An action camera of 160 g rides on a quadcopter's front deck, and this piece joins the two; x is aft of the craft's centre, z up from the floor. The camera's standard joint takes three prongs, the middle one 3.0 mm thick, with 3.2 mm gaps and an M5 bolt, often a thumbscrew, across at x -57.5, z 46.6; its knuckles have a 7.5 mm radius, and the bolt's nut, 8 mm across flats, must not need a spanner. The deck's top is at z 36.65 and its front edge, chamfered 0.5 mm on top, at x -55, with M3 threads reached through it at (-41, ±13); battery leads rise through a hole up to 5.3 mm either side of the centre line at x -38, and ahead of the deck a 5 mm round bar, 22 mm long, crosses at x -62.7, z 35, between two walls that rise to z 39. Right under it the pilot's own camera reaches up to z 29.5 as it tilts. In a crash the joint is knocked aft with 100 N. The firm needs 400 a year.

TPU lets the camera give in a crash and come back. It is injection moulded, with one slide for everything that runs crosswise: bore, nut pocket and hook.

The knock must not hang on two screws in soft plastic. So the front hooks round the bar, and after 0.5 mm its back meets the deck's edge, over about 1.1 × 21 mm, or 4 MPa. The knock also lifts the hook with about 70 N. The lip under the bar is 2 mm thick, and 1.8 mm at its +y end, where the slide's draft widens the slot; this is the spot to test. With the screws out, the mount swings up and off.

The outer prongs are 5 mm thick. At their root, 7.7 mm below the bolt, the three see 770 / 425 = 1.8 MPa. A hexagon 7.7 mm across grips the 8 mm nut.

The flange is 1.6 mm thick and notched round the battery leads. The block is cut away round the bolt's axis for a thumbscrew's shoulder.

The model, in CadQuery:

```python
"""Camera mount. Its front hooks round the upper cross standoff, which is the 5 mm round bar; with its two screws out, it swings up and off."""

import math
import cadquery as cq

M25 = 2.5
M3 = 3.0
M3_PRINTED = 3.4
BUTTON_HEADS = {M25: (4.7, 1.4, 1.5), M3: (5.7, 1.65, 2.0)}  # ISO 7380: head diameter, head height, key
DRAFT, FIT_DRAFT = 1.0, 0.6
BOTTOM_T, ARM_T, CLAMP_T, TOP_T = 3.0, 7.0, 2.5, 2.5
STANDOFF_D = 5.0
STANDOFF_L = 20.0
Z_BOTTOM = BUTTON_HEADS[M3][1]  # the craft stands on screw heads of this height
Z_ARM = Z_BOTTOM + BOTTOM_T
Z_CLAMP = Z_ARM + ARM_T
Z_DECK = Z_CLAMP + CLAMP_T
Z_TOP = Z_DECK + STANDOFF_L
Z_ROOF = Z_TOP + TOP_T
MOUNT_SCREW_X, MOUNT_SCREW_Y = -41.0, 13.0
UPPER_CROSS = (-62.7, 35.0)
KNUCKLE_X, KNUCKLE_Z, KNUCKLE_R, KNUCKLE_BORE = -57.5, 46.6, 7.5, 5.2
PRONG_GAP, PRONG_MIDDLE, PRONG_OUTER, PRONG_HALF, PRONG_LEAD_IN = 3.2, 3.0, 5.0, 7.0, 0.5  # their flanks run straight down to the block
Z_PRONG_ROOT = KNUCKLE_Z - KNUCKLE_R - 0.2
MOUNT_FLANGE_T, MOUNT_BLOCK_H, MOUNT_BLOCK_HALF, MOUNT_FRONT, MOUNT_BACK = 1.6, 5.6, 10.7, -65.5, -47.0
MOUNT_OUTLINE = [(-58, MOUNT_BLOCK_HALF, 0), (-50, MOUNT_BLOCK_HALF, 2), (-44, 17, 3), (-37.2, 17, 3.5), (-37.2, 9, 3), (-44, 7, 2)]
MOUNT_SPOT_D = 13.0  # clears the block for a thumbscrew's shoulder
MOUNT_NUT_AF, MOUNT_NUT_DEEP = 7.7, 3.5  # the TPU grips the 8.0 flats of an ISO 4032 M5 nut
MOUNT_HOOK, MOUNT_HOOK_DROP = (-64.5, -55.5), 4.5  # its ends along x, and its depth under the upper cross standoff's axis
SIDES = (-1, 1)


def both_sides(half):
    """A whole outline from the corners on its +y side."""
    return half + [(x, -y, *rest) for x, y, *rest in reversed(half) if y]


PRONG_FACE = PRONG_MIDDLE / 2 + PRONG_GAP + PRONG_OUTER


def nut_pocket(y, draft):
    """A hexagon from y out to the block's side, widening by draft."""
    depth = MOUNT_BLOCK_HALF - y
    outer_af = MOUNT_NUT_AF + 2 * depth * math.tan(math.radians(draft))
    return (
        cq.Workplane("XZ", origin=(KNUCKLE_X, y, KNUCKLE_Z))
        .polygon(6, MOUNT_NUT_AF / math.cos(math.pi / 6))
        .workplane(offset=-depth)
        .polygon(6, outer_af / math.cos(math.pi / 6))
        .loft(ruled=True)
    )


def mount_side_cores():
    """The knuckle's bore, its nut's pocket, and the hook's slot."""
    floor = PRONG_FACE - MOUNT_NUT_DEEP
    bore = (
        cq.Workplane("XZ", origin=(KNUCKLE_X, 0, KNUCKLE_Z))
        .circle(KNUCKLE_BORE / 2)
        .extrude(MOUNT_BLOCK_HALF, both=True)
    )
    slot_l = 2 * (UPPER_CROSS[0] - MOUNT_HOOK[0]) + STANDOFF_D
    growth = 2 * (2 * MOUNT_BLOCK_HALF) * math.tan(math.radians(FIT_DRAFT))
    slot = (
        cq.Workplane("XZ", origin=(MOUNT_HOOK[0], -MOUNT_BLOCK_HALF, UPPER_CROSS[1]))
        .slot2D(slot_l, STANDOFF_D)
        .workplane(offset=-2 * MOUNT_BLOCK_HALF)
        .slot2D(slot_l + growth, STANDOFF_D + growth)
        .loft(ruled=True)
    )
    return [bore, nut_pocket(floor, FIT_DRAFT), nut_pocket(PRONG_FACE - PRONG_LEAD_IN, 30), slot]


prong_h, pitch = KNUCKLE_Z + PRONG_HALF - Z_PRONG_ROOT, PRONG_MIDDLE / 2 + PRONG_GAP + PRONG_OUTER / 2
prongs = (
    cq.Workplane("XY", origin=(KNUCKLE_X, 0, Z_PRONG_ROOT))
    .rect(2 * PRONG_HALF, PRONG_MIDDLE)
    .pushPoints([(0, side * pitch) for side in SIDES])
    .rect(2 * PRONG_HALF, PRONG_OUTER)
    .extrude(prong_h, taper=FIT_DRAFT)
    .faces(">Z")
    .edges("|Y")
    .chamfer(PRONG_HALF * (1 - math.tan(math.pi / 8)))
)
prongs = (
    prongs.edges()
    .filter(lambda edge: edge.Center().z > KNUCKLE_Z + 3 and abs(edge.tangentAt(0.5).y) < 0.5)
    .chamfer(PRONG_LEAD_IN)
)

block = (
    cq.Workplane("XY", origin=((MOUNT_FRONT + MOUNT_BACK) / 2, 0, Z_ROOF))
    .placeSketch(cq.Sketch().rect(MOUNT_BACK - MOUNT_FRONT, 2 * MOUNT_BLOCK_HALF).vertices().fillet(1.5))
    .extrude(MOUNT_BLOCK_H, taper=FIT_DRAFT)
    .faces(">Z")
    .edges()
    .chamfer(0.6)
)
spot = (
    cq.Workplane("XZ", origin=(KNUCKLE_X, 0, KNUCKLE_Z))
    .circle(MOUNT_SPOT_D / 2)
    .extrude(MOUNT_BLOCK_HALF, both=True)
)
gaps = (
    cq.Workplane("XY", origin=(KNUCKLE_X, 0, Z_PRONG_ROOT))
    .pushPoints([(0, side * (PRONG_MIDDLE + PRONG_GAP) / 2) for side in SIDES])
    .rect(4 * KNUCKLE_R, PRONG_GAP)
    .extrude(MOUNT_BLOCK_H, taper=-FIT_DRAFT)
)

corners = both_sides(MOUNT_OUTLINE)
flange = (
    cq.Workplane("XY", origin=(0, 0, Z_ROOF))
    .polyline([(x, y) for x, y, _ in corners])
    .close()
    .pushPoints([(MOUNT_SCREW_X, side * MOUNT_SCREW_Y) for side in SIDES])
    .circle(M3_PRINTED / 2)
    .extrude(MOUNT_FLANGE_T)
)
for x, y, radius in corners:
    if radius:
        corner = cq.selectors.NearestToPointSelector((x, y, Z_ROOF + MOUNT_FLANGE_T / 2))
        flange = flange.edges("|Z").edges(corner).fillet(radius)

hook = (
    cq.Workplane("YX", origin=(sum(MOUNT_HOOK) / 2, 0, Z_ROOF))
    .rect(2 * MOUNT_BLOCK_HALF, MOUNT_HOOK[1] - MOUNT_HOOK[0])
    .extrude(Z_ROOF - UPPER_CROSS[1] + MOUNT_HOOK_DROP, taper=DRAFT)
    .faces("<Z")
    .edges(">X")
    .chamfer(MOUNT_HOOK_DROP)
)

mount = block.cut(spot).cut(gaps).union(prongs).union(flange).union(hook)
for core in mount_side_cores():
    mount = mount.cut(core)

result = mount
```
